- Hangs from a robot's forearm and carries the hand with its two small servos.
- Datum: the forearm bearing's lower face, on its axis; (down, toward the palm) in mm.
- Above: the bearing's inner ring, 17.9 mm across, and a hub with screw holes 5 mm to each side and 5 mm to the back. A fixed ring, bore 21.6, fills the first 2 mm down; its three screws' heads, 14.5 from the axis, reach 3.8 down.
- Servos: case 12 x 23, output 6 mm from one end where the lead leaves, tab holes 28 apart. Grip servo: output at 19 down, facing the palm, body downward, tabs on a face at 12. Wrist servo: output at 58 down, facing the back, body upward, tabs at 2.5.
- Hand pivot: 5 mm standoff with M3 threads, 78 down; the hand's 16 mm column ends at 3.8.
- Tendon sheath: 3 mm, entering upward at (51, 30), 5.5 aside, to the right seen from the palm's side.
- Load: 0.85 N m at the datum. The tendons pull the grip servo's spool down with 40 N, 120 N at stall, and the sheath pushes up as hard where it enters. Ten a year.

Both servos must sit in line between bearing and pivot, so the frame is one beam, 18 mm wide, with a pocket for each. The pockets leave strips only 2.8 mm wide at the sides. I raise these into ribs, 15.5 mm deep in all. At the upper pocket the hand's load gives them about 0.75 N m: 750 / (2 x 2.8 x 15.5² / 6) = 3.3 MPa. The tendons add more: at stall their 120 N runs 20 mm from the ribs' middle, which is 2400 N mm. The sheath's socket stands on one rib, and the short bridge between the pockets passes little of this to the other, so I let that rib take it alone. On its section modulus of 112 mm³ and area of 43 mm², that makes 2400 / 112 + 120 / 43 + 3.3 = 28 MPa in all, six tenths of the 45 or so at which PETG yields.

It is solid PETG, printed on its side so that the beam bends along the layers.

The servos' inner tab holes fall on the same line, 38.5 mm down. One hole through the 9.5 mm beam serves both: a tapping screw enters 4.5 mm from each face. At the outer tabs the leads' notches leave no room for a pilot hole, so an M2 screw and a sunk nut go there.

The foot's flange starts 2.5 mm down, 0.5 mm clear of the fixed ring. The standoff sits 5.8 mm deep in the beam, so the pivot doesn't lean on its screw alone.

The model, in build123d:

```python
"""Wrist frame. A foot on the turn hub, z = 0, and a ribbed beam for the grip servo, the wrist servo, the tendons' sheath and the hand's pivot. z points up, so what lies down from the datum is negative; y points toward the palm."""

import math
from build123d import *

RIGHT, LEFT = -1, 1  # the robot's own sides, as the sign of x
SIDES = {RIGHT: "right", LEFT: "left"}
X, Y, Z = Vector(1, 0, 0), Vector(0, 1, 0), Vector(0, 0, 1)
FOREARM = 206
PLAY, LEAD = 0.3, 0.5
PILOT_PLAY = 0.1
M2_CLEAR = 2.2
M3_CLEAR = 3.4
SMALL_CLEAR = 2.5
SMALL_PILOT = 1.9
SMALL_HEAD_ROOM = 4.6
NUTS = {2: (4, 1.6), 3: (5.5, 2.4), 4: (7, 3.2), 6: (10, 5.2)}  # ISO 4032: across flats, height
MODULE = 1.25
PITCH_TEETH, ROLL_TEETH, TWIST_TEETH, WRIST_TEETH = (14, 14), (28, 18), (22, 14), (19, 13)  # on the joint, on its mate
PITCH_MESH, ROLL_MESH, TWIST_MESH, WRIST_MESH = (MODULE * sum(t) / 2 for t in (PITCH_TEETH, ROLL_TEETH, TWIST_TEETH, WRIST_TEETH))
NECK_BEARING = (15, 17.9, 24, 5)
MICRO = dict(w=12, l=23, nose=6, tab=16, tab_t=2, span=32, pitch=28, across=(0,), hole=2.3, top=22.5, cap_d=11.5, cap=26.5, spline=4.8, height=30, lead=3)
LEAD_SLOT = 5.4
LEAD_NOTCH = 1.8
CROSS_T = 1.5
CROSS_TOP = 31
CROSS_SEAT = CROSS_TOP - CROSS_T
TURN_SERVO_DROP = 91.5
TURN_HUB_LIP, TURN_HUB_SCREWS = 2, ((-5, 0), (5, 0), (0, -5))
TURN_HUB_L = TURN_HUB_LIP + NECK_BEARING[3]
COLLAR_END = CROSS_SEAT + TURN_HUB_L
RETAINER_T = 2
WRIST_DROP = TURN_SERVO_DROP + COLLAR_END
FOOT_D, FOOT_T, FOOT_GAP, FOOT_SEAT = 23, 6.5, RETAINER_T + 0.5, 4.5
BEAM_W, BEAM_Y, PAD_Y, RIB_T, RIB_Y = 18, (4, 12), 2.5, 2.8, 18
GRIP_SERVO_DROP, PIVOT_DROP, PIVOT_PAD_D = 19, FOREARM - WRIST_DROP, 20
SPACER_D = 5
SPACER_SEAT = 5.8
SHEATH, SHEATH_BOSS, SHEATH_SEAT = (3, 2), (7, 7), 4  # PTFE tube that takes the tendons across the wrist; its sockets' diameter and length
SHEATH_START = Vector(-5.5, 30, -51)
COLUMN_D = 16


def at(point, way=Z, x_dir=None):
    """A place at a point, with its z along way."""
    return Location(Plane(point, x_dir=x_dir, z_dir=way))


def front(y):
    """The plane with x and z as its axes at this y; a negative amount extrudes it toward +y."""
    return Plane.XZ.offset(-y)


def centred(size, middle=0):
    return middle - size / 2, middle + size / 2


def block(x, y, z, mode=Mode.ADD, place=Location()):
    """A box between two values on each axis."""
    with Locations(place * Pos(*(sum(span) / 2 for span in (x, y, z)))):
        Box(*(abs(b - a) for a, b in (x, y, z)), mode=mode)


def rod(d, start, way, length, end_d=None, mode=Mode.ADD):
    """A cylinder or cone from a point."""
    with Locations(at(start, way)):
        if end_d is None:
            Cylinder(d / 2, length, align=(Align.CENTER, Align.CENTER, Align.MIN), mode=mode)
        else:
            Cone(d / 2, end_d / 2, length, align=(Align.CENTER, Align.CENTER, Align.MIN), mode=mode)


def bore(d, start, way, depth, lead=0):
    """A hole from a point, with a lead-in chamfer or countersink at its mouth."""
    rod(d, start, way, depth, mode=Mode.SUBTRACT)
    if lead:
        rod(d + 2 * lead, start, way, lead, d, Mode.SUBTRACT)


def hexagon(flats, place, height, mode=Mode.ADD):
    with BuildSketch(Plane(place)) as outline:
        RegularPolygon(flats / 2, 6, major_radius=False)
    extrude(outline.sketch, height, mode=mode)


def tab_screws(size):
    """Where a servo's tab screws are; its output is at the origin and its case runs toward +y."""
    middle = size["l"] / 2 - size["nose"]
    return [(x, middle + end * size["pitch"] / 2) for end in (-1, 1) for x in size["across"]]


def servo_seat(size, place, pilot, depth, ends=(-1, 1)):
    """Pocket and pilot holes for a servo whose case stands on this place."""
    block(centred(size["w"] + 0.4), (-size["nose"] - 0.2, size["l"] - size["nose"] + 0.2), (-PLAY, size["tab"]), Mode.SUBTRACT, place)
    for x, y in tab_screws(size):
        if math.copysign(1, y) in ends:
            bore(pilot, (place * Pos(x, y, size["tab"])).position, -Plane(place).z_dir, depth)


def lead_way(size, place, width, reach):
    """A slot at the end of a servo's pocket, from its mouth to its floor, in which the lead slides in with the servo."""
    block(centred(width), (-size["nose"] - reach, 0), (-PLAY, size["tab"]), Mode.SUBTRACT, place)


GRIP_SERVO = at((0, BEAM_Y[1] - MICRO["tab"], -GRIP_SERVO_DROP), Y, X)
WRIST_SERVO = at((0, PAD_Y + MICRO["tab"], WRIST_MESH - PIVOT_DROP), -Y, X)
TAB_NUT = Pos(*tab_screws(MICRO)[0], MICRO["tab"] - BEAM_Y[1] + PAD_Y)  # in a wrist or grip servo's own axes


def sheath_socket(mouth, way):
    """A boss in which the tendons' sheath ends; the lines run on through it."""
    rod(SHEATH_BOSS[0], mouth, way, SHEATH_BOSS[1])
    bore(SHEATH[0] + PILOT_PLAY, mouth, way, SHEATH_SEAT, PLAY)
    bore(SHEATH[1], mouth + way * SHEATH_BOSS[1], -way, SHEATH_BOSS[1], 2 * LEAD)


rib_end = WRIST_MESH - PIVOT_DROP - MICRO["nose"]
with BuildPart() as part:
    with BuildSketch(front(BEAM_Y[0])):
        with Locations((0, -PIVOT_DROP)):
            Rectangle(BEAM_W, PIVOT_DROP - FOOT_SEAT, align=(Align.CENTER, Align.MIN))
            Circle(PIVOT_PAD_D / 2)
    extrude(amount=BEAM_Y[0] - BEAM_Y[1])
    block(centred(BEAM_W), (PAD_Y, BEAM_Y[0]), (COLUMN_D / 2 + LEAD - PIVOT_DROP, -FOOT_SEAT))
    for side in SIDES:
        with BuildSketch(Plane.YZ.offset(side * BEAM_W / 2)):
            ramp = RIB_Y - BEAM_Y[1]
            Polygon((BEAM_Y[1], -FOOT_SEAT), (BEAM_Y[1], rib_end), (RIB_Y, rib_end + ramp), (RIB_Y, -FOOT_SEAT - ramp), align=None)
            if side * SHEATH_START.X > 0:
                low, high = SHEATH_START.Z, SHEATH_START.Z + SHEATH_BOSS[1]
                Polygon((RIB_Y, low - ramp), (SHEATH_START.Y, low), (SHEATH_START.Y, high), (RIB_Y, high + ramp), align=None)
        extrude(amount=-side * RIB_T)
    sheath_socket(SHEATH_START, Z)
    rod(FOOT_D, (0, 0, -FOOT_T), Z, FOOT_T - FOOT_GAP)
    rod(NECK_BEARING[1], (0, 0, 0), -Z, FOOT_T)
    for seat in (GRIP_SERVO, WRIST_SERVO):  # the lead's notch leaves no room for a pilot hole, so that tab takes a screw and a sunk nut
        servo_seat(MICRO, seat, SMALL_PILOT, BEAM_Y[1] - PAD_Y, ends=(1,))
        lead_way(MICRO, seat, LEAD_SLOT, LEAD_NOTCH)
        nut = seat * TAB_NUT
        bore(M2_CLEAR, nut.position, Plane(seat).z_dir, BEAM_Y[1] - PAD_Y)
        hexagon(NUTS[2][0] + PILOT_PLAY, nut, NUTS[2][1], Mode.SUBTRACT)
    for x, y in TURN_HUB_SCREWS:
        bore(SMALL_CLEAR, (x, y, 0), -Z, FOOT_T)
        bore(SMALL_HEAD_ROOM, (x, y, -FOOT_SEAT), -Z, FOOT_T - FOOT_SEAT)
    bore(M3_CLEAR, (0, BEAM_Y[0], -PIVOT_DROP), Y, BEAM_Y[1])
    bore(SPACER_D + 0.1, (0, BEAM_Y[0], -PIVOT_DROP), Y, SPACER_SEAT, PLAY)

result = part.part
```
